Someone who works on a stool leans back between tasks, turns, and reaches sideways. The cushion for the backrest should support the lower back across its width, yet leave the upper arms free.

It goes on a 12 mm board, 358 mm wide and 269 mm high, that is widest a little below its middle and narrows towards the top. The board is flat for 35 mm either side of the centre line; beyond that its sides curve forward on a 420 mm radius. Glue fixes the cushion to the board's front and edge. Behind, it ends flush with the board. A one-piece formed cover, 1 mm thick, is glued over it and pulled round to the back, so avoid sharp corners and hollows.

The lean is 300 N at the middle. Overall the covered pad may measure 420 × 320 mm and stand 52 mm in front of the board's rear face at the middle. 20,000 a year.

The foam follows the board's pear shape: broad at the lower back, narrower where the arms swing past. With its cover it measures about 397 × 298 mm.

Its face is almost even, with no dish or ridge, because the sitter's back moves over it as he turns. The curve comes from the board, whose forward-bent sides wrap the back a little. In the middle there is 33 mm of foam in front of the board, which spreads the 300 N so that the plywood isn't felt.

From there the face rounds off towards a full edge, widest about 19 mm in front of the board's rear face, and draws in again behind that. The foam thus wraps the board's edge, and the cover turns to the rear over a soft round instead of over wood.

It is moulded in cold-cure polyurethane, which gives the pocket for the board and all the rounded edges in one shot.

CAD program (FreeCAD, mm):

```python
"""Back foam."""

from math import hypot, sqrt

import FreeCAD as App
import Part
from FreeCAD import Vector

BOARD_T = 12
BOARD_INSET = 17
COVER_T = 1
RING_STEP = 7  # between the sections of a pad's loft

OUTLINE = [(0, -151), (50, -150), (103, -142), (162, -118), (196, -64), (194, 0), (172, 57), (138, 102), (96, 133), (47, 145), (0, 147)]
FLAT = 35
RADIUS = 420
CUSHION = [(13, -10), (11, -3), (6.7, 4), (0, 19), (6, 33), (20, 42), (45, 45.5), (90, 46)]
MEAN_RADIUS = sum(hypot(*p) for p in OUTLINE) / len(OUTLINE)


def sag(x, z=0):
    """Height at x of the face which runs z in front of the board's back."""
    return RADIUS - sqrt((RADIUS - z) ** 2 - max(abs(x) - FLAT, 0) ** 2)


def behind(z, reach=320):
    """All that lies behind the face which runs z in front of the board's back."""
    middle = (FLAT + reach) / 2
    left, left_middle, left_flat, right_flat, right_middle, right = [
        Vector(x, -reach, sag(x, z)) for x in (-reach, -middle, -FLAT, FLAT, middle, reach)
    ]
    back = Part.makePolygon([right, Vector(reach, -reach, -100), Vector(-reach, -reach, -100), left])
    outline = Part.Wire([
        Part.LineSegment(left_flat, right_flat).toShape(),
        Part.Arc(right_flat, right_middle, right).toShape(),
        *back.Edges,
        Part.Arc(left, left_middle, left_flat).toShape(),
    ])
    return Part.Face(outline).extrude(Vector(0, 2 * reach, 0))


def along(curve, fraction):
    """The point at a fraction of the curve's length."""
    return curve.value(curve.parameterAtDistance(curve.length() * fraction, curve.FirstParameter))


def plan(inset, count=48):
    """Points at even steps round the pad's outline, drawn in by inset."""
    points = OUTLINE + [(-x, y) for x, y in OUTLINE[-2:0:-1]]
    curve = Part.BSplineCurve()
    curve.interpolate([Vector(x, y, 0) for x, y in points], PeriodicFlag=True)
    return [along(curve, i / count) * (1 - inset / MEAN_RADIUS) for i in range(count)]


def closed(points):
    curve = Part.BSplineCurve()
    curve.interpolate(points, PeriodicFlag=True, Parameters=[float(i) for i in range(len(points) + 1)])
    return Part.Wire([curve.toShape()])


def clamped(points, start, end):
    """A cubic spline through the points, with the derivatives start and end at its ends."""
    curve = Part.BSplineCurve()
    curve.interpolate(points)
    knots = curve.getKnots()
    curve.setPole(2, points[0] + start * ((knots[1] - knots[0]) / 3))
    curve.setPole(len(points) + 1, points[-1] - end * ((knots[-1] - knots[-2]) / 3))
    # the end poles are fixed: move the others until the curve meets the points again
    for _ in range(100):
        for i in range(1, len(points) - 1):
            curve.setPole(i + 2, curve.getPole(i + 2) + points[i] - curve.value(knots[i]))
    return curve


def cushion(wall):
    """A smooth body, less a wall: the outline in rings along a profile (inset, height) from a flat skirt to the middle."""
    (edge, foot), top = CUSHION[0], CUSHION[-1][1]
    profile = [Vector(x, y, 0) for x, y in (*CUSHION, (MEAN_RADIUS, top))]
    curve = clamped(profile, (profile[1] - profile[0]).normalize(), Vector(1, 0, 0))
    steps = round(curve.length() / RING_STEP)

    rings = [
        [p + Vector(0, 0, foot + sag(p.x) - (sag(p.x) + 30) * k / 6) for p in plan(edge + k / 3)]
        for k in range(6, 0, -1)
    ]
    for k in range(steps + 1):
        point = along(curve, k / steps)
        rings.append([p + Vector(0, 0, point.y + sag(p.x)) for p in plan(point.x)])

    skin = [
        [
            p - (row[(j + 1) % len(row)] - row[j - 1]).cross(after[j] - before[j]).normalize() * wall
            for j, p in enumerate(row)
        ]
        for before, row, after in zip(rings, rings[1:], rings[2:])
    ]
    skirt = [Vector(p.x, p.y, rings[0][0].z) for p in skin[0]]
    a, b, c = skin[-1][::len(skirt) // 3]
    normal = (b - a).cross(c - a).normalize()
    cap = [p - normal * normal.dot(p - a) for p in skin[-1]]
    sections = [skirt, *skin[:-1], cap]
    return Part.makeLoft([closed(ring) for ring in sections], True, False, False, 8)


def prism(inset):
    outline = closed([p + Vector(0, 0, -10) for p in plan(inset)])
    return Part.Face(outline).extrude(Vector(0, 0, 80))


result = (
    cushion(COVER_T)
    .cut(behind(0))
    .cut(prism(BOARD_INSET).common(behind(BOARD_T)))
)
Part.show(result)
```
